- Sits at each end of a motor's rotor core. Metal is drilled out of it to balance the rotor, and it backs the ends of the magnets.
- Shaft seat: 36.07 mm, steel. The ring must stay tight at 100 °C and 3,000 rpm without a fastener.
- Core: 71 mm across; magnets reach from 71 to 79 mm.
- It must not lead the magnets' field from pole to pole.
- Each ring must allow a correction of about 10 g mm.
- Room: 4.4 mm along the shaft at the tighter end, of which 0.5 mm may be lost to a tall core. The stator's bore is 81 mm.
- 40,000 a year.

The ring touches the magnets' ends, so steel would short their field. Brass does not, and it is heavy and drills cleanly.

It is blanked from 3 mm sheet, which leaves 1.4 mm of running room, or 0.9 mm beside a tall core. A 5 mm drill whose tip goes 2 mm deep removes 0.17 g, as its point takes up 1.5 mm of that depth; at 34 mm radius that corrects 5.7 g mm. Two such holes, 6 mm apart, correct 11 g mm and leave 1 mm of brass under each tip.

The outside is 77 mm. It covers most of each magnet's end and stays inside the rotor's own diameter.

A blanked hole is too rough for a shrink fit, so the bore is turned to 35.99 mm, 0.08 mm tight. Brass grows more than steel, and at 100 °C about 0.06 mm remains. Warming the ring by 180 K opens it by about 0.13 mm, enough to slide on. One edge of the bore has a 0.5 mm chamfer as a lead-in.

CAD program (FreeCAD, mm):

```python
"""Balance ring."""

import FreeCAD as App
import Part
from FreeCAD import Vector

CORE_BORE = 36
CORE_PRESS = 0.07  # the shaft's seat is this much wider than the core's bore
BALANCE_RING = (77, 3)
RING_BORE = CORE_BORE + CORE_PRESS - 0.08  # 0.08 tight on the shaft, and 0.06 when hot
RING_CHAMFER = 0.5

disc = Part.makeCylinder(BALANCE_RING[0] / 2, BALANCE_RING[1])
disc = disc.cut(Part.makeCylinder(RING_BORE / 2, BALANCE_RING[1] + 2, Vector(0, 0, -1)))

# the bore's top edge
bore_edges = [
    e
    for e in disc.Edges
    if isinstance(e.Curve, Part.Circle)
    and abs(e.Curve.Radius - RING_BORE / 2) < 1e-4
    and abs(e.Curve.Center.z - BALANCE_RING[1]) < 1e-4
]
disc = disc.makeChamfer(RING_CHAMFER, bore_edges)

result = disc
Part.show(result)
```
